- The outermost of fifteen fixed electrodes in a vacuum capacitor.
- Datum: the flat top of the copper base, z = 0, 43 mm across. A post in its middle is 10 mm in diameter, +0.015 / 0, and centres the cup.
- A moving electrode, 48.9 mm outside, comes down inside it to z = 3.25. The two must overlap by 12.5 mm with a 0.4 mm gap.
- The next fixed electrode, 47.8 mm outside, stands on this one's floor.
- A ceramic ring with a 52 mm bore surrounds it.
- Thirty electrode walls share the radius, so each should be thin.
- 6 kV across the gap in test; 43 A at 13.56 MHz shared by the set, with a skin depth of 18 microns.
- High vacuum; furnace joints at 820 °C.
- 2,000 a year.

The current runs in a skin of 18 microns, so a 0.15 mm copper wall is already eight skins thick, and anything more would waste radius. OFHC copper is clean enough for vacuum and can be brazed to the post.

The gap fixes the inside at 48.9 + 0.8 = 49.7 mm, so the outside is 50 mm. An overlap of 12.5 mm above z = 3.25 puts the rim at 15.75 mm.

Turning such a wall from bar would cut away nearly all the copper, so the cup is drawn from sheet. The outer corner has a 0.8 mm radius, which the draw needs and which stays far below the moving rim. A press alone won't hold the wall true to the hole, and any error there comes off the gap. The 10 mm hole is therefore bored on a lathe, located from the wall, for a push fit on the post. The rim is faced in the same operation.

CAD program (FreeCAD, mm):

```python
"""Fixed cup 1."""

import FreeCAD as App
import Part
from FreeCAD import Vector

POST_D = 10
CUPS, CUP_T, CUP_CORNER, OUTER_CUP_D = 15, 0.15, 0.8, 50
GAP, OVERLAP, TIP_ROOM = 0.4, 12.5, 1  # 29 gaps give 68 pF a mm
STACK = CUPS * CUP_T


def boss(d, z0, z1):
    """A cylinder on the axis of the part being built."""
    return Part.makeCylinder(d / 2, z1 - z0, Vector(0, 0, z0))


def rims(part, d, z):
    """The round edges at a diameter and height."""
    rounds = [e for e in part.Edges if isinstance(e.Curve, Part.Circle)]
    return [e for e in rounds if abs(2 * e.Curve.Radius - d) < 0.1 and abs(e.Curve.Center.z - z) < 0.01]


def cup_radius(n, moving):
    """Of cup n of a set, counted from 1 at the outside."""
    return OUTER_CUP_D / 2 - (2 * (n - 1) + moving) * (CUP_T + GAP)


def cup_shell(n, moving):
    """The rims of a set are level."""
    across, high = 2 * cup_radius(n, moving), STACK + TIP_ROOM + OVERLAP - (n - 1) * CUP_T
    shell = boss(across, 0, high).cut(boss(across - 2 * CUP_T, CUP_T, high))
    shell = shell.makeFillet(CUP_CORNER - CUP_T, rims(shell, across - 2 * CUP_T, CUP_T))
    return shell.makeFillet(CUP_CORNER, rims(shell, across, 0))


def make_cup(n, moving):
    return cup_shell(n, moving).cut(boss(POST_D, -1, CUP_T + 1))


result = make_cup(1, False)
Part.show(result)
```
